Upper half of a prosthetic ankle hinge. Datum: the pin's axis.

- Pin: 11.97 mm across, 48 mm long, with a locking flat 19 mm to one side of centre.
- The foot's tongue with its two thrust washers is 27.6 mm wide. It needs a little end play.
- The foot turns freely from 25° toe up to 35° toe down. Then a flat of the tongue lies level, 10 mm above the pin, under a rubber pad 12 × 26 × 8 mm that this part holds, 12 to 24 mm from the pin.
- At 29° up and 39° down, the fork must land on the foot's flat shoulders, 16 mm below the pin and beside the tongue.
- On top: a 48 mm square spacer with a 38 mm bore and four M6 screws on a 36 mm square, which reach 12 mm in.
- Loads: 8.3 kN on the pin; 3.9 kN on a pad.
- Two a year.

Pin load, pad load and final stop all meet in this piece, so it is one block of 7075-T6, milled, bored and anodised.

The gap is 28 mm, which leaves 0.4 mm of end play. Each cheek is 10 mm thick, and the pin bears at 8,300 / (2 × 12 × 10) = 35 MPa. An M5 set screw from the front, in the middle of one cheek, locks the pin on its flat.

The cheeks end in two flats, angled so that one lies on the foot's shoulders at 29° toe up and the other at 39° toe down. The stop is then face to face.

The pads sit in rebates 2 mm deep in the roof, which hold them on three sides; toward the fork's outer face only the glue does. The top is 39 mm above the pin, and its four M6 threads are 14 mm deep. A 38 mm pocket lightens it and leaves 3.5 mm of roof over the pads.

CAD program (FreeCAD, mm):

```python
"""Ankle fork."""

import math
import FreeCAD as App
import Part
from FreeCAD import Vector

FREE_TOE_DOWN, FREE_TOE_UP = 35, 25  # the foot swings freely until it meets a pad
CUSHION = 4  # from there until metal meets metal
MOST_TOE_DOWN, MOST_TOE_UP = FREE_TOE_DOWN + CUSHION, FREE_TOE_UP + CUSHION
THREADS = {5: (0.8, 4.2, 5.5), 6: (1, 5, 6.6), 8: (1.25, 6.8, 9), 10: (1.5, 8.5, 11)}
DRILL_POINT = 140
LEAD_IN = 0.5
BLOCK = 48
FORK_TOP, FORK_ROOF, FORK_GAP, FORK_NOSE, NOSE_R = 39, 16, 28, 16, 22
LOCK_HOLE_D, LOCK_HOLE_Z = 8, 26
FORK_THREAD, FORK_POCKET, ROOF_HOLE = 14, 17.5, 20
PIN_BORE = 12
PIN_SCREW_Y = (BLOCK + FORK_GAP) / 4
PAD_FROM = 12
PAD_W = 26
PAD_R = 4
PAD_SEAT = 2
PAD_PLAY = 0.2
SPACER_BORE = 38
FOUR_HOLES = [(x, y) for x in (-18, 18) for y in (-18, 18)]


def sin(angle):
    return math.sin(math.radians(angle))


def cos(angle):
    return math.cos(math.radians(angle))


def tan(angle):
    return math.tan(math.radians(angle))


def blunt_polygon(corners):
    """A face through (u, v, corner radius)."""
    points = [Vector(u, v, 0) for u, v, radius in corners]
    starts, ends, arcs = [], [], []
    for i, point in enumerate(points):
        radius = corners[i][2]
        back = (points[i - 1] - point).normalize()
        ahead = (points[(i + 1) % len(points)] - point).normalize()
        half = back.getAngle(ahead) / 2
        start = point + back * (radius / math.tan(half))
        end = point + ahead * (radius / math.tan(half))
        middle = point + (back + ahead).normalize() * (radius / math.sin(half) - radius)
        starts.append(start)
        ends.append(end)
        arcs.append(Part.Arc(start, middle, end).toShape() if radius else None)
    edges = []
    for i, arc in enumerate(arcs):
        edges.append(Part.LineSegment(ends[i - 1], starts[i]).toShape())
        if arc:
            edges.append(arc)
    return Part.Face(Part.Wire(edges))


def symmetric_polygon(half):
    """A face through (x, y, corner radius) and their mirror images across x."""
    return blunt_polygon([*half, *[(x, -y, r) for x, y, r in half[::-1]]])


def lathe_face(profile):
    """A half section in XZ through (r, z)."""
    points = [Vector(r, 0, z) for r, z in profile]
    return Part.Face(Part.makePolygon(points + points[:1]))


def point_of(d):
    return d / 2 / tan(DRILL_POINT / 2)


def drilled_depth(size, thread):
    """A blind hole is drilled two pitches deeper than it is tapped."""
    return thread + 2 * THREADS[size][0]


def turned(face, place):
    solid = face.revolve(Vector(0, 0, 0), Vector(0, 0, 1), 360)
    solid.Placement = place
    return solid


def blind_hole(place, d, depth, pilot=None, pilot_depth=None):
    """A hole into -z of place; a tapped or reamed one runs on at its pilot's size. It ends in the drill's point."""
    steps = [(pilot / 2, -depth), (pilot / 2, -pilot_depth)] if pilot else []
    last = pilot_depth or depth
    face = lathe_face([(0, 0), (d / 2, 0), (d / 2, -depth), *steps, (0, -last - point_of(pilot or d))])
    return turned(face, place)


def tapped_hole(place, size, thread):
    return blind_hole(place, size, thread, THREADS[size][1], drilled_depth(size, thread))


def bore(place, d, length, lead_in=0):
    """A round hole or pocket into -z of place, flat at its end; lead_in chamfers its mouth."""
    mouth = [(d / 2 + lead_in, 0), (d / 2, -lead_in)] if lead_in else [(d / 2, 0)]
    face = lathe_face([(0, 0), *mouth, (d / 2, -length), (0, -length)])
    return turned(face, place)


def upright(x, y, z):
    return App.Placement(Vector(x, y, z), App.Rotation())


def side_face(side, half, x=0, z=0):
    """A place on the face y = side * half, its z pointing outward."""
    return App.Placement(Vector(x, side * half, z), App.Rotation(Vector(1, 0, 0), -90 * side))


def fork_outline():
    """Each cheek ends in two flats, which land on the base's shoulders once a pad is squeezed."""
    half = BLOCK / 2
    rear, front = [(half * sin(a) - FORK_NOSE) / cos(a) for a in (MOST_TOE_DOWN, MOST_TOE_UP)]
    tip = FORK_NOSE / cos((MOST_TOE_DOWN + MOST_TOE_UP) / 2)
    skew = (MOST_TOE_UP - MOST_TOE_DOWN) / 2
    return blunt_polygon([(-half, FORK_TOP, 0), (-half, rear, 2), (tip * sin(skew), -tip * cos(skew), NOSE_R), (half, front, 2), (half, FORK_TOP, 0)])


PAD_SEATS = [App.Placement(Vector(0, 0, FORK_ROOF), App.Rotation(Vector(0, 0, 1), turn)) for turn in (0, 180)]


def pad_outline(end=BLOCK / 2, play=0):
    return symmetric_polygon([(PAD_FROM - play, PAD_W / 2 + play, PAD_R), (end, PAD_W / 2 + play, 0)])


outline = fork_outline()
outline.Placement = App.Placement(Vector(0, BLOCK / 2, 0), App.Rotation(Vector(1, 0, 0), 90))
fork = outline.extrude(Vector(0, -BLOCK, 0))

cuts = [Part.makeBox(2 * BLOCK, FORK_GAP, BLOCK, Vector(-BLOCK, -FORK_GAP / 2, FORK_ROOF - BLOCK))]
for side in (-1, 1):
    cuts.append(bore(side_face(side, BLOCK / 2), PIN_BORE, BLOCK / 2, LEAD_IN))
    cuts.append(bore(side_face(side, BLOCK / 2, z=LOCK_HOLE_Z), LOCK_HOLE_D, BLOCK / 2, LEAD_IN))
cuts.append(bore(upright(0, 0, FORK_TOP), SPACER_BORE, FORK_POCKET))
cuts.append(bore(upright(0, 0, FORK_TOP), ROOF_HOLE, FORK_TOP - FORK_ROOF))
for place in PAD_SEATS:
    seat = pad_outline(BLOCK, PAD_PLAY).extrude(Vector(0, 0, PAD_SEAT))
    seat.Placement = place
    cuts.append(seat)
for x, y in FOUR_HOLES:
    cuts.append(tapped_hole(upright(x, y, FORK_TOP), 6, FORK_THREAD))
pin_screw = App.Placement(Vector(BLOCK / 2, PIN_SCREW_Y, 0), App.Rotation(Vector(0, 1, 0), 90))
cuts.append(bore(pin_screw, 5, BLOCK / 2))

for tool in cuts:
    fork = fork.cut(tool)

result = fork.removeSplitter()
Part.show(result)
```
